- Fixes a load cell to the top of a column, to measure the pull in a lift's rope.
- Datum: the rope's axis is x = 0, and the column's top is z = 0.
- Column top: 38.1 square, centred at x 8.8, with M4 threads at x 0 and 17.5.
- Load cell: a bar 12.7 square that lies along x from -5 to 75. Its underside is at z 20, and M4 screws hold it at x 55 and 70.
- The rope's threaded end passes down through the cell at x = 0 and stands out 6.3 below it, with a nut.
- The rope pulls upward with 75 N in normal use and 235 N if the lift jams.
- A moving tube passes at x 83.
- Indoors; 20 a year.

The cell must be held at one end and hang free at the other, over the column. An L-shaped block does that: a foot 8 high on the column, and a pad 20 high under the cell's fixed end. The pad ends at x 76, 7 mm from the moving tube.

The profile is cut by laser from 12.7 mm 6061-T6 plate, as wide as the cell, then drilled and tapped. Countersunk screws keep the foot's top flat, which leaves 5.7 mm under the rope's threaded end.

The first column screw lies on the rope's own axis, so the pull, which comes back to it through the cell and along the foot, does not tilt the block. The foot bends most where the 4 mm corner radius begins, at x 44: 235 × 44/135 mm³ = 76 MPa in a jam, under a third of the alloy's yield. The pad's threads are 10 deep.

The model, in CadQuery:

```python
"""Anchor block. About the rope's axis, on the column's top plug; the load cell's fixed end lies on its pad."""

import cadquery as cq

PITCH = {3: 0.5, 4: 0.7, 5: 0.8, 6: 1, 8: 1.25}
CLEAR = {3: 3.4, 4: 4.5, 5: 5.5, 6: 6.6, 8: 8.4}
PROFILE = 20
UPRIGHT_X = -133
CARRIAGE = (7.94, 180, 96)
GUIDE_H = 13
TUBE = 31.75
COLUMN = 38.1
CARRIAGE_X = UPRIGHT_X + PROFILE / 2
STAGE_X = CARRIAGE_X + CARRIAGE[0] + GUIDE_H + TUBE / 2
COLUMN_X = STAGE_X + TUBE / 2 + GUIDE_H + COLUMN / 2
SHEAVE_D = 72
ROPE_X = CARRIAGE_X + CARRIAGE[0] / 2
ANCHOR = COLUMN_X - (ROPE_X + SHEAVE_D)
ANCHOR_T, ANCHOR_FOOT, ANCHOR_PAD, ANCHOR_SPAN = 12.7, 8, 20, (-8, 48, 76)
CELL_SCREWS = [(55, 0), (70, 0)]


def tap_blind(body, points, d, depth):
    body = body.pushPoints(points).hole(d, depth)
    return body.pushPoints(points).hole(d - PITCH[d], depth + 3 * PITCH[d])


def countersink(body, points, d):
    """For an ISO 10642 screw."""
    return body.pushPoints(points).cskHole(CLEAR[d], 2 * 1.12 * d, 90)


x0, x1, x2 = ANCHOR_SPAN
side = [(x0, 0), (x2, 0), (x2, ANCHOR_PAD), (x1, ANCHOR_PAD), (x1, ANCHOR_FOOT), (x0, ANCHOR_FOOT)]
anchor = (
    cq.Workplane("XZ")
    .polyline(side)
    .close()
    .extrude(ANCHOR_T / 2, both=True)
    .edges(cq.selectors.NearestToPointSelector((x1, 0, ANCHOR_FOOT)))
    .fillet(4)
)

foot = cq.Workplane("XY", origin=(0, 0, ANCHOR_FOOT))
anchor = countersink(anchor.copyWorkplane(foot), [(x, 0) for x in (0, 2 * ANCHOR)], 4)

pad = cq.Workplane("XY", origin=(0, 0, ANCHOR_PAD))
anchor = tap_blind(anchor.copyWorkplane(pad), CELL_SCREWS, 4, 10)

result = anchor
```
